The transfer hub of our vacuum tool stands on a welded steel frame, and I need the lengthwise member that ties a front leg to a rear leg. Take the rear leg's inner face as datum. The front leg's inner face is 764.2 mm away, and both legs are 50.8 mm square. Two fork tubes, each 152.4 mm wide, cross on top of the member, centred at 179.6 and 529.6 mm, with their undersides 190.8 mm above the floor. A 50.8 mm square side member butts against its outer face at 324.6 mm. Below, the space is free down to 75 mm above the floor. When a truck lifts the hub, about 500 kg, each crossing pushes up with 1.25 kN. Allow double for bumps. It stands indoors, in a clean room. We need 24 a year.

This is a beam between two legs with two upward loads, so a closed tube suits it. I take 50.8 mm square S235 tube with a 2.1 mm wall. It matches the width of the legs and the side member, so the faces lie flush for welding.

The largest moment is at the crossing nearer the front leg: 1.16 kN x 235 mm = 272 N m. The section modulus is about 6.2 cm³, which gives 44 MPa, or 88 MPa with the allowance for bumps. S235 yields at 235 MPa.

The length is 764.2 mm, sawn square at both ends to butt against the legs. There are no holes, because every neighbour is welded on. The top lies at 190.8 mm, so the underside is at 140 mm, well clear of the floor. The tube is powder coated with the whole frame after welding, which also covers the seams.

CAD program (OpenSCAD, mm):

```openscad
// Hub rail.

$fn = 96;

TUBE_L = 50.8;
TUBE_WALL = 2.1;
TUBE_CORNER = 3;
LEG_X = [480, -335];

module oblong(w, h, r) {
    offset(r = r)
        square([w - 2 * r, h - 2 * r], center = true);
}

// Along x, with its outer side on y = 0 and its middle on z = 0.
module box_tube(length, w, h) {
    rotate([90, 0, 90])
        linear_extrude(height = length)
            translate([w / 2, 0])
                difference() {
                    oblong(w, h, TUBE_CORNER);
                    oblong(w - 2 * TUBE_WALL, h - 2 * TUBE_WALL, TUBE_CORNER - TUBE_WALL);
                }
}

box_tube(LEG_X[0] - LEG_X[1] - TUBE_L, TUBE_L, TUBE_L);
```
